The moving end of a 3 ml syringe has to push and pull a 2 mm steel rod in a toy arm. Two of these plates, one on each side of the plunger's flat rib, make the connection. Distances are back along the plunger from the rod.
- The thumb disc is 13.5 mm across and 1.3 mm thick, with its middle at 11.3 mm.
- Behind it the plunger is a cross of ribs, 0.9 mm thick and 5.4 mm across. One rib lies between the plates; the other crosses them.
- The load is 29 N of push and 6 N of pull.
- The rod spans up to 22 mm between the arm's plates and turns in those. A ring pushed onto each of its ends, outside the plates, keeps it from sliding. The plunger must stay in the middle of it with no extra pieces.
- Assembly is by screwdriver, without glue.
- With two plungers in each toy, 80,000 are needed a year.

A T-slot catches the disc: 1.6 × 13.8 mm across the plate, with a 1.4 mm slit running out of the back for the crossing rib. Push bears on the slot's front edge, and pull on the 2.9 mm of wood behind it. The body is 18 mm wide there, so 2.1 mm remains at each end of the slot. Toward the rod it narrows to 7 mm.

Keeping the plunger central is left to the rod's hole. It is 2.3 mm round with two flats 1.85 mm apart, which grip the 2 mm rod. The flats lie along the plunger, so its thrust goes into the round part and doesn't crush them.

One screw, 7 mm back, joins the pair through 1.8 mm pilot holes. Two 2.5 mm plates and the 0.9 mm rib make 5.9 mm, which suits a 2.3 × 6 mm screw. The plate is laser-cut plywood, and both halves are the same piece.

CAD program (CadQuery, mm):

```python
"""Plunger clamp."""

import cadquery as cq

PLY = 2.5  # basswood model plywood
PLAY = 0.3  # of the thumb disc in its slot, and of the rod in the round part of its hole
ROD_D = 2
PIVOT_D = ROD_D + PLAY
THUMB_T = 1.3
CLAMP_NECK_W, CLAMP_END = 7, 4
CLAMP_W, CLAMP_SHOULDER, CLAMP_L, CLAMP_R = 18, 6, 15, 2
CLAMP_SCREW_AT, THUMB_AT = 7, 11.3
CLAMP_PILOT = 1.8
CLAMP_FLATS = 1.85  # two flats in the pivot hole grip the rod, whose rings then keep the ram in the arm's middle
THUMB_SLOT_L, RIB_SLIT_W = 13.8, 1.4

clamp = (
    cq.Workplane("XY")
    .moveTo(-CLAMP_L, 0)
    .rect(CLAMP_L - CLAMP_SHOULDER, CLAMP_W, centered=(False, True))
    .extrude(PLY)
    .moveTo(-CLAMP_L, 0)
    .rect(CLAMP_L + CLAMP_END, CLAMP_NECK_W, centered=(False, True))
    .extrude(PLY)
    .edges("|Z")
    .filter(lambda e: e.Center().x > 0 or abs(e.Center().y) > CLAMP_NECK_W)
    .fillet(CLAMP_R)
)

# a T-slot for the thumb disc and the plunger's cross rib
clamp = (
    clamp.moveTo(-THUMB_AT, 0)
    .rect(THUMB_T + PLAY, THUMB_SLOT_L)
    .cutBlind(PLY)
    .moveTo(-CLAMP_L, 0)
    .rect(CLAMP_L - THUMB_AT, RIB_SLIT_W, centered=(False, True))
    .cutBlind(PLY)
    .moveTo(-CLAMP_SCREW_AT, 0)
    .circle(CLAMP_PILOT / 2)
    .cutBlind(PLY)
)

# the flats lie along the plunger, so that its thrust doesn't crush them
pivot = (
    cq.Workplane("XY")
    .circle(PIVOT_D / 2)
    .extrude(PLY)
    .intersect(cq.Workplane("XY").box(2 * PIVOT_D, CLAMP_FLATS, 3 * PLY))
)

result = clamp.cut(pivot)
```
